Two antenna dishes hang under a satellite's deck, each on a tube. Both ends of each tube must be closed by a plate that takes screws: four plates a year, preferably of one kind. Positions are from the tube's axis.

- Tube: 160 mm outside, 2 mm wall, aluminium.
- Dish: six M5 clearance holes at radius 42 mm, the first at 10 degrees.
- Deck: three M5 countersunk holes at the same radius, at 70, 190 and 310 degrees.
- At the dish's centre a connector comes through, with a nut 18.5 mm across its corners.
- Its 5 mm cable leaves through the deck at (-4, 41) mm, in a sleeve of 12 mm outside diameter.
- Dish and tube weigh about 3 kg, with their centre of mass 330 mm below the deck, and see 8 g along the tube and 2 g across.
- Once closed, the inside can't be reached.

Since no hand can reach inside the tube, the plate itself must hold the threads. It is a 160 mm disc, laser-cut from 6 mm 6061-T6, flush with the tube for an outside weld.

Six M5 threads go right through; 6 mm gives 7.5 turns. Along the tube, 3 kg at 8 g is 235 N, or 78 N on each of the deck's three screws. The 2 g across counts for more: 59 N at 330 mm is 19.4 N m, which puts 19.4 / (1.5 x 0.042) = 308 N on the worst screw. Together that is about 390 N, and a thread holds over 7 kN (47 mm² at 160 MPa in shear), so 6 mm is ample. The dish uses all six and the deck every second one, so a single pattern serves both ends.

A 24 mm hole in the middle clears the connector's nut at the dish end. The 12 mm cable hole falls between two threads with nearly 10 mm of metal to the nearer one. Neither end needs all the holes, but a common plate means one drawing and one drilling jig. The cable hole at the deck end also vents the tube.

The part in FreeCAD (millimetres):

```python
"""Dish post end."""

import math

import FreeCAD as App
import Part
from FreeCAD import Vector

DISH_POST_D = 160
END_PLATE_T = 6
DISH_SCREW_R = 42
FEED_NUT_ROOM = 24
DISH_LEAD_AT = (-4, 41)
COAX_HOLE_D = 12


def polar(r, angle):
    return r * math.cos(math.radians(angle)), r * math.sin(math.radians(angle))


def ring_of(r, count, start=0):
    return [polar(r, start + k * 360 / count) for k in range(count)]


def disc(d, z0, z1, at=(0, 0)):
    return Part.makeCylinder(d / 2, z1 - z0, Vector(at[0], at[1], z0))


DISH_SCREWS = ring_of(DISH_SCREW_R, 6, 10)

end = disc(DISH_POST_D, 0, END_PLATE_T)
holes = [
    disc(FEED_NUT_ROOM, 0, END_PLATE_T),
    disc(COAX_HOLE_D, 0, END_PLATE_T, DISH_LEAD_AT),
]
holes += [disc(5, 0, END_PLATE_T, at) for at in DISH_SCREWS]

result = end.cut(holes)
Part.show(result)
```
